Vacuum for a gripper passes between the two halves of a robot tool changer, and the joint needs a seal that closes by contact alone.

Take the wrist half's face as zero. The seal lives there, in a plain round seat 36 mm across and 5 mm deep, over an 18 mm passage. When the tool docks, its face stops 0.2 mm away. Opposite the seat it has a recess 38 mm across and 5.5 mm deep, again round an 18 mm passage. Guide pins have centred the tool by then.

The seal has to stay put when the tool leaves, and a fitter should be able to change it from the front with his fingers. Inside there may be nearly full vacuum.

It sees 300,000 dockings, some grease and oil, and -35 to 80 °C. Each changer has two, so plan on 600 a year.

NBR stands grease and oil, and 600 a year suits a small compression mould. It must be a low-temperature grade, as ordinary NBR stiffens near -30 °C. Nothing on the seal is undercut, so it leaves the mould straight.

The outside is 36.7 mm, 2% over the seat, so the seal grips when pushed in and can still be pulled out by hand.

It is 12.5 mm high and stands 7.5 mm out of the wrist half. The docked tool leaves 5.5 + 0.2 = 5.7 mm, which squeezes it by 1.8 mm, or 14% of its height.

A 2 mm high lip round the edge touches the tool first. Its outer corner is rounded by 2 mm, which leaves a narrow contact band. A groove 1 mm wide and 1 mm deep inside the lip gives the rubber somewhere to go. The face within it starts 0.2 mm short of the recess floor.

Below the lip the wall is 9.4 mm thick round the 18 mm bore, so vacuum doesn't suck it shut.

CAD program (build123d, mm):

```python
"""Vacuum seal."""

from collections import namedtuple
from build123d import *

BELOW, ABOVE = (Align.CENTER, Align.CENTER, Align.MAX), (Align.CENTER, Align.CENTER, Align.MIN)
Bore = namedtuple("Bore", "d depth")
Groove = namedtuple("Groove", "d top width")
VACUUM_BORE = 18
VACUUM_SEATS, VACUUM_LIP = (Bore(36, 5), Bore(38, 5.5)), 2
RUBBER_GRIP = 1.02


def counterbore(d, depth):
    Cylinder(d / 2, depth, align=BELOW, mode=Mode.SUBTRACT)


def turned(profile):
    """A solid of revolution about z, from (diameter, z) corners."""
    with BuildPart() as part:
        with BuildSketch(Plane.XZ):
            Polygon(*[(d / 2, z) for d, z in profile], align=None)
        revolve(axis=Axis.Z)
    return part.part


def groove(size, from_d):
    low = size.top - size.width
    add(turned([(size.d, size.top), (from_d, size.top), (from_d, low), (size.d, low)]), mode=Mode.SUBTRACT)


seat, recess = VACUUM_SEATS
lip_d, moat = 31, 1
with BuildPart() as part:
    with Locations((0, 0, -seat.depth)):
        Cylinder(seat.d * RUBBER_GRIP / 2, seat.depth + recess.depth + VACUUM_LIP, align=ABOVE)
    fillet(part.edges().sort_by(Axis.Z)[-1], VACUUM_LIP)
    with Locations((0, 0, recess.depth + VACUUM_LIP)):
        counterbore(lip_d, VACUUM_LIP)
    groove(Groove(lip_d - 2 * moat, recess.depth, moat), lip_d)
    Hole(VACUUM_BORE / 2)

result = part.part
```
